A handle 21.5 mm thick turns on the front of a 9.53 mm steel link in a hand tube bender, and this part is the pivot through their 12 mm reamed bores. Behind the link it also carries a disc spring pressed to 1.0 mm high, a 1 mm shim ring and a DIN 471 circlip for a 12 mm shaft (1 mm thick, groove 11.5 x 1.1 mm), whose place on the pivot sets the spring's force of about 580 N. The handle pulls sideways with 2.1 kN, 11 mm in front of the link; the joint must come apart for service and survive damp, and 4,000 are wanted each year.

I turn it from C45 bar and zinc plate it. The shank is 11.94 mm along its whole length, which leaves 0.06 mm in each bore and lets the pin be pulled out once the circlip is off.

The sideways load bends it most near the link's face: 2,083 N x 11 mm over a section modulus of 167 mm³ gives 137 MPa, well under C45's yield.

The head is 20.5 mm across and 4.5 mm thick, so it has a broad ring to run on the handle's face, and its rim is rounded 1 mm for the hand. The circlip bears 34.03 mm from the head's underside: 21.5 + 9.53 of handle and link, then 1 mm each for spring, shim and clip. The groove can be cut in the same set-up as that underside, so the distance holds. The shank runs 2 mm past the groove to back up the clip, and a 0.6 mm chamfer leads it into the bores.

The part in CadQuery (millimetres):

```python
"""Shoe pin."""

import cadquery as cq

LINK_T = 9.53
PIN_D = 11.94
PIN_END = 2
PIN_CHAMFER = 0.6
SHOE_HEAD = (20.5, 4.5)
HEAD_R = 1
SPRING_FREE = 1.6
SPRING_PRESSED = 0.6
SHIM_T = 1
CLIP_T = 1
CLIP_GROOVE_D = 11.5
CLIP_GROOVE_W = 1.1
SPRING_H = SPRING_FREE - SPRING_PRESSED
SHIM_Z = -LINK_T - SPRING_H - SHIM_T
CLIP_Z = SHIM_Z - CLIP_T
HEAD_TOP = 21.5

head = SHOE_HEAD
seat = HEAD_TOP

r, end = head[0] / 2, CLIP_Z - PIN_END

pin = (
    cq.Workplane("XY", origin=(0, 0, end))
    .circle(PIN_D / 2)
    .extrude(seat - end)
    .faces("<Z")
    .edges()
    .chamfer(PIN_CHAMFER)
)
pin_head = (
    cq.Workplane("XY", origin=(0, 0, seat))
    .circle(r)
    .extrude(head[1])
    .faces(">Z")
    .edges()
    .fillet(HEAD_R)
)
# DIN 471 groove for a 12 mm shaft
groove = (
    cq.Workplane("XY", origin=(0, 0, CLIP_Z))
    .circle(r)
    .circle(CLIP_GROOVE_D / 2)
    .extrude(CLIP_GROOVE_W)
)

result = pin.union(pin_head).cut(groove)
```
